Inside a robot's connector box a circuit board measures small resolver signals. Only a short way above it lie the terminals of six motors, fed with switched 400 V. We need something between them that keeps the motors' interference off the board and stops a loose wire from touching it.

The board is 180 × 80 mm. Taking the centre of its upper face as zero, four brass standoffs rise 16 mm at x = ±85, y = ±35. They have M3 threads on top and are earthed through the box. The live terminals begin 38 mm above the board.

There is no load beyond the part's own weight and the robot's shaking. The box is dry and closed. It must come off easily when the board is serviced. Quantity: 1,000 a year.

An earthed sheet over the whole board does both jobs, so it has the board's own outline, 180 × 80 mm, with 3 mm corners.

I use mild steel, because it also draws in part of the magnetic field of the motor currents, which aluminium at low frequency hardly does. Zinc plating protects it and still conducts. Paint would insulate it from the standoffs that earth it.

At 1.52 mm the sheet does not sag or rattle between supports 170 mm apart. Its upper side lies 17.5 mm above the board, which leaves about 20 mm to the live terminals, and still 17 mm over the screw heads.

Four 3.4 mm holes take M3 screws, so it lifts off once they are out. It is flat and laser-cut, with no folds.

The part in FreeCAD (millimetres):

```python
"""Board screen. An earthed sheet between the resolver board and the motors' terminals.
z = 0 is its underside, which lies on the standoffs, 16 mm above the board's upper face."""

import FreeCAD as App
import Part
from FreeCAD import Vector

CLEARANCE = {3: 3.4, 4: 4.5, 5: 5.5, 6: 6.6, 8: 9, 10: 11, 12: 13.5, 16: 18, 20: 22}
BOARD_L = 180
BOARD_W = 80
SCREEN_T = 1.52
BOARD_HOLES = [(x, y) for x in (-85, 85) for y in (-35, 35)] + [(0, 35), (0, -22)]


def clear(points, m, wall):
    """Clearance holes; the points lie where the heads bear."""
    return [Part.makeCylinder(CLEARANCE[m] / 2, wall + 2, Vector(*p) + Vector(0, 0, 1), Vector(0, 0, -1)) for p in points]


SCREEN_HOLES = clear([(u, v, SCREEN_T) for u, v in BOARD_HOLES[:4]], 3, SCREEN_T)

part = Part.makeBox(BOARD_L, BOARD_W, SCREEN_T, Vector(-BOARD_L / 2, -BOARD_W / 2, 0))
corners = [e for e in part.Edges if abs(e.CenterOfMass.z - SCREEN_T / 2) < 0.01]
part = part.makeFillet(3, corners)
part = part.cut(SCREEN_HOLES)

result = part
Part.show(result)
```
